Four level beams carry the tubes in a magazine, and each beam is held up by three uprights standing beside it; this part is one upright. Measured from the top of its foot pad, a steel plate 150 mm across the beam and 100 mm along it, the 100 mm square steel beam has its centre at 736 mm and its top at 786 mm, and a 3 mm closing plate on the upright must finish level with that top. The worst load is 5,000 N straight down on the beam's centre line, indoors, and 1,440 uprights are needed a year.

The upright needs a flat side against the beam and must take an off-centre load. Square hollow section gives both: 80 x 80 x 3 mm in S235, sawn square at 783 mm so that the closing plate ends at 786 mm.

With the post against the beam's side, their centres are 50 + 40 = 90 mm apart. The load then bends the post with 5,000 x 90 = 450 Nm. On a section modulus of about 22,000 mm³ that is 20 MPa, plus 6 MPa of compression, far below the steel's 235 MPa.

The 80 mm width leaves 10 mm of pad on each side along the beam, and more across it, for a fillet weld all round. There are no holes or notches, so one saw cut at each end finishes the part before welding and painting.

CAD program (FreeCAD, mm):

```python
"""Conveyor post."""

import FreeCAD as App
import Part
from FreeCAD import Vector

THIN = 3
THICK = 12
RAIL_TUBE = (100, 100, 4)  # width, height, wall
POST_TUBE = (80, 80, 3)
BASE_Z = 255
RAIL = RAIL_TUBE[0]
DECK = BASE_Z + RAIL
PAD = (150, 100, THICK)
PAD_TOP = DECK + PAD[2]
SHAFT_Z = 1103
BEAM_TOP = SHAFT_Z + RAIL / 2


def rounded_bar(w, h, radius, length):
    """Solid bar along Z with rounded corners, centred on the Z axis."""
    bar = Part.makeBox(w, h, length, Vector(-w / 2, -h / 2, 0))
    corners = [e for e in bar.Edges if e.BoundBox.ZLength > length / 2]
    return bar.makeFillet(radius, corners)


def tube_stock(section, length):
    """EN 10219 hollow section along Z."""
    w, h, wall = section
    outer = rounded_bar(w, h, 2 * wall, length)
    inner = rounded_bar(w - 2 * wall, h - 2 * wall, wall, length)
    return outer.cut(inner)


section = POST_TUBE
length = BEAM_TOP - THIN - PAD_TOP

result = tube_stock(section, length)
Part.show(result)
```
